- Job: one of two opposite segments of a round stool frame. It holds one end of the nut block that carries the seat, and stands on one leg.
- Datum: the stool's axis and the frame's top face; x points outward, y along the rail.
- Cross rails butt against it at x = 65 mm. Their round-ended tenons, 25.8 × 7.8 mm and 22 mm long, enter at y = ±85, 12.5 mm below the top.
- The nut block's end is 71.8 mm wide and 12 mm thick, has 4 mm corner radii, reaches x = 83.9 and must finish flush with the top. It presses down with up to 900 N.
- The leg's shoulder is 25 mm below the top. Its two round-ended tenons, 27.8 mm along y, 7.8 mm thick and 19 mm high, stand at x = 105 and 125.
- The legs' outer faces have a bead between two quirks along each edge; the frame should match.
- The seat above reaches a radius of 175 mm.
- Heated rooms; 240 a year.

I use mahogany with the grain along y, so the leg's tenons glue to long grain. The rail fills the 25 mm between leg shoulder and top, and its rim has a radius of 140 mm, inside the seat's edge.

The nut block's end sits in a housing 12 mm deep and 72 mm wide, with 4 mm corners that a router leaves. The 13 mm ledge below bends at 900 × 9.5 / 2,030 = 4.2 MPa. That is across the grain, so it needs a load test.

The edge mortises are 23 mm deep and the leg mortises 20 mm, each 1 mm deeper than its tenon to leave room for glue. Above the leg mortises at least 4.4 mm of wood remains under the top's decoration: two fine vee lines with a shallow hollow between them, all 0.6 mm deep.

Joints are cut on a plain board. The rim, its beads and the leg mortises are cut after the frame is glued up, so they run true from rail to rail.

The model, in OpenSCAD:

```openscad
// Side rail. The origin is on the stool's axis at the frame's underside; the top face is at z = 25.

$fn = 96;

EASE = 2;  // radius on the edges of frame and legs
QUIRKS = [4.5, 8.5];  // from the edge
QUIRK_W = 1;
QUIRK_DEPTH = 1.8;
BEAD_R = 1.5;
BEAD_FLAT = 0.1;  // the beads' crowns are planed off with the face
FRAME_R = 140;
FRAME_T = 25;
OPENING = 130;
LINE_RADII = [108, 134];  // vee lines round the top
LINE_DEPTH = 0.6;
COVE_X = 123;  // a shallow hollow between them, as deep as they are
COVE_R = 8;
RAIL_TENON_Y = 85;
RAIL_TENON_W = 26;
RAIL_TENON_T = 8;
RAIL_TENON_L = 22;
MORTISE_ROOM = 1;  // for glue, under each tenon
BRIDGE_L = 168;
BRIDGE_W = 72;
BRIDGE_LAP = 12;
HOUSING_R = 4;  // corners of the bridge's housings
LEG_TENON_X = 115;  // twin tenons
LEG_TENON_PITCH = 20;
LEG_TENON_W = 28;
LEG_TENON_T = 8;
LEG_TENON_L = 19;

eps = 0.01;

// A slot along x, round at both ends.
module slot(length, width) {
    hull()
        for (x = [-1, 1] * (length - width) / 2)
            translate([x, 0]) circle(d = width);
}

// One quirk with the flanks of its two beads; the face is x = 0, the wood lies at -x.
module quirk_section() {
    half = QUIRK_W / 2;
    sunk = BEAD_FLAT - BEAD_R;
    crown = half + BEAD_R;

    translate([-QUIRK_DEPTH, -half]) square([QUIRK_DEPTH, QUIRK_W]);
    difference() {
        translate([sunk, -crown]) square([1 - sunk, 2 * crown]);
        for (y = [-crown, crown])
            translate([sunk, y]) circle(BEAD_R, $fn = 32);
    }
}

module frame_section() {
    difference() {
        hull() {
            square([FRAME_R - EASE, FRAME_T]);
            for (z = [EASE, FRAME_T - EASE])
                translate([FRAME_R - EASE, z]) circle(EASE, $fn = 32);
        }
        for (q = QUIRKS, z = [q, FRAME_T - q])
            translate([FRAME_R, z]) quirk_section();
        for (r = LINE_RADII)
            translate([r, FRAME_T]) circle(LINE_DEPTH, $fn = 4);
        translate([COVE_X, FRAME_T + COVE_R - LINE_DEPTH]) circle(COVE_R, $fn = 96);
    }
}

// The round that the four rails make together; it is moulded and mortised for the legs after they are glued.
module frame_disc() {
    difference() {
        rotate_extrude($fn = 240) frame_section();

        // a leg's tenons lie along the rail's grain, so that all four cheeks are glued to long grain
        for (r = [LEG_TENON_X - LEG_TENON_PITCH / 2, LEG_TENON_X + LEG_TENON_PITCH / 2])
            for (a = [0, 90, 180, 270])
                rotate(a)
                    translate([r, 0, -eps])
                        linear_extrude(LEG_TENON_L + MORTISE_ROOM + eps)
                            rotate(90) slot(LEG_TENON_W, LEG_TENON_T);
    }
}

module side() {
    translate([OPENING / 2, -FRAME_R, -FRAME_R])
        cube([FRAME_R, 2 * FRAME_R, 2 * FRAME_R]);
}

module housing() {
    translate([0, 0, FRAME_T - BRIDGE_LAP])
        linear_extrude(BRIDGE_LAP + eps)
            offset(r = HOUSING_R)
                square([BRIDGE_L - 2 * HOUSING_R, BRIDGE_W - 2 * HOUSING_R], center = true);
}

module mortises() {
    for (y = [-RAIL_TENON_Y, RAIL_TENON_Y])
        translate([OPENING / 2 - eps, y, FRAME_T / 2])
            rotate([90, 0, 90])
                linear_extrude(RAIL_TENON_L + MORTISE_ROOM + eps)
                    slot(RAIL_TENON_W, RAIL_TENON_T);
}

module rail() {
    difference() {
        intersection() {
            frame_disc();
            side();
        }
        housing();
        mortises();
    }
}

rail();
```
